- Roof of a small walking robot's pelvis: it aligns both hips, carries the circuit boards and hangs from two safety cords.
- Datum: middle of the underside; x backward, y to the right. The pelvis is 32 mm deep along x.
- Hip cheeks below, 5 mm thick, at y ±58.5: M2.5 screws at x ±12, dowels at (7, −58.5) and (−7, 58.5). They must slide off outward.
- Hip servo plates below, at y ±40: M2.5 screw at x 0, dowels at (−9, −40) and (9, 40). The cross members' ends set their y.
- Cross members below, at x ±13.5: M2.5 screws from below at y ±17, dowels at y ±9.
- Dowels are 2.5 mm and stand 2 mm proud.
- Boards above: M3 screws at (±11, ±31), reaching 5.4 mm in.
- Cords, 3 mm, at (−7, ±51).
- Load: 15 N sideways at a foot 323 mm below. Dry room.
- Two a year.

Alignment decides this part, so it is milled from 6061-T6 with every dowel hole and slot cut from the underside in one set-up.

- **Dowels:** each cross member gets one round hole and one slot, so spacing errors don't jam it. The hip plates' slots run across, because the members set that direction. The cheeks' slots run out through the ends, so a cheek slides off. The slots, and the reamed length of the round holes, are 2.4 mm deep for pins 2 mm proud.
- **Thickness:** 6 mm takes the 5.4 mm of board screw. The knock gives 15 × 323 = 4,800 N mm; across the board-screw holes, 26 mm of metal has 26 × 6²/6 = 156 mm³, so about 31 MPa.
- **Length:** 124.4 mm leaves 0.9 mm of land outside the 5.6 mm countersinks over the cheeks.
- **Cords:** 4 mm holes are eased to 6 mm at both mouths against chafing.

CAD program (OpenSCAD, mm):

```openscad
// Top plate.

$fn = 96;
eps = 0.01;

LEG_Y = 51;  // centre plane to each leg's plane
SIDES = [-1, 1];  // left, right
M3_D = 3;
M25_D = 2.5;
M25_CLEAR = 2.9;  // clearance hole
M25_SINK = 5.6;  // ISO 10642 head
DRILL_POINT = 118;
LEAD_IN = 0.3;
PIN_PLAY = 0.02;  // a dowel's sliding hole over its size
BAR_T = 10;
LUG_H = 12;
CHEEK_T = 5;
PELVIS_D = 32;  // fore and aft
PELVIS_W = 2 * (LEG_Y + BAR_T / 2 + CHEEK_T);
DECK_T = 6;
DECK_LIP = 1.2;  // it ends so far past each hip cheek, which leaves a land beside the countersinks
DECK_L = PELVIS_W + 2 * DECK_LIP;
DECK_CORNER = 1;
DECK_SCREW_X = 12;
DECK_PIN_D = 2.5;
// their slots under the top plate, and the play along them
PIN_SLOT_DEPTH = 2.4;
PIN_SLOT_PLAY = 0.5;
CHEEK_PIN_X = 7;
HIP_PIN_X = 9;
CROSS_PIN_Y = 9;
CHEEK_Y = LEG_Y + (BAR_T + CHEEK_T) / 2;
HIP_PLATE_Y = LEG_Y - (BAR_T + LUG_H) / 2;
CORD_X = -7;
CORD_HOLE = 4;
CORD_SINK = 6;  // both mouths are eased, so that the cord doesn't chafe
CROSS_T = 5;
CROSS_FIX_Y = 17;  // its screws into the top plate
CROSS_X = (PELVIS_D - CROSS_T) / 2;
MIDDLE_POSTS = [for (x = [-11, 11], y = [-31, 31]) [x, y]];

DECK_SCREWS = concat(
    [for (side = SIDES, x = [-1, 1]) [x * DECK_SCREW_X, side * CHEEK_Y]],
    [for (side = SIDES) [0, side * HIP_PLATE_Y]]
);
CROSS_FIXINGS = [for (x = [-1, 1], y = [-1, 1]) [x * CROSS_X, y * CROSS_FIX_Y]];
HIP_PINS = [for (side = SIDES) [side * HIP_PIN_X, side * HIP_PLATE_Y]];
CHEEK_PINS = [for (side = SIDES) [-side * CHEEK_PIN_X, side * CHEEK_Y]];
// each cross member has one dowel in a round hole and one in a slot
PIN_HOLES = [for (x = [-1, 1]) [x * CROSS_X, -CROSS_PIN_Y]];
CROSS_SLOTS = [for (x = [-1, 1]) [x * CROSS_X, CROSS_PIN_Y]];
CORD_HOLES = [for (side = SIDES) [CORD_X, side * LEG_Y]];

function point_of(d) = d / 2 / tan(DRILL_POINT / 2);

// The tools below go down from z = 0.

module bore(d, depth) {
    translate([0, 0, -depth])
        cylinder(d = d, h = depth + eps);
}

// A blind hole that ends in the drill's point.
module drilled(d, depth) {
    bore(d, depth);
    translate([0, 0, -depth - point_of(d)])
        cylinder(r1 = 0, r2 = d / 2, h = point_of(d));
}

// A 45 degree mouth that widens a hole from d to wide.
module sink(d, wide) {
    depth = (wide - d) / 2;
    translate([0, 0, -depth])
        cylinder(r1 = d / 2, r2 = wide / 2 + eps, h = depth + eps);
}

module reamed(d, depth) {
    bore(d, depth);
    drilled(round((d - 0.2) * 10) / 10, depth + 0.6);
    sink(d, d + 2 * LEAD_IN);
}

module countersunk(clear, head) {
    bore(clear, DECK_T + eps);
    sink(clear, head);
}

// A hole through the plate, from its underside up.
module hole(d) {
    translate([0, 0, -eps])
        cylinder(d = d, h = DECK_T + 2 * eps);
}

// A slot in the underside, along y, that reaches so far outward from the pin's centre.
module pin_slot(pin, outward) {
    out = sign(pin.y);
    translate([pin.x, pin.y, -eps])
        linear_extrude(PIN_SLOT_DEPTH + eps)
            hull()
                for (y = [-out * PIN_SLOT_PLAY, out * outward])
                    translate([0, y])
                        circle(d = DECK_PIN_D + 2 * PIN_PLAY);
}

module outline() {
    offset(r = DECK_CORNER)
        offset(delta = -DECK_CORNER)
            square([PELVIS_D, DECK_L], center = true);
}

difference() {
    linear_extrude(DECK_T)
        outline();

    for (p = DECK_SCREWS)
        translate([p.x, p.y, DECK_T])
            countersunk(M25_CLEAR, M25_SINK);

    for (p = concat(HIP_PINS, CROSS_SLOTS))
        pin_slot(p, PIN_SLOT_PLAY);
    for (p = CHEEK_PINS)
        pin_slot(p, CHEEK_T);

    for (p = PIN_HOLES)
        translate(p)
            mirror([0, 0, 1])
                reamed(DECK_PIN_D + PIN_PLAY, PIN_SLOT_DEPTH);

    for (p = CROSS_FIXINGS)
        translate(p)
            hole(M25_D);

    for (p = MIDDLE_POSTS)
        translate(p)
            hole(M3_D);

    for (p = CORD_HOLES)
        translate(p) {
            hole(CORD_HOLE);
            translate([0, 0, DECK_T])
                sink(CORD_HOLE, CORD_SINK);
            mirror([0, 0, 1])
                sink(CORD_HOLE, CORD_SINK);
        }
}
```
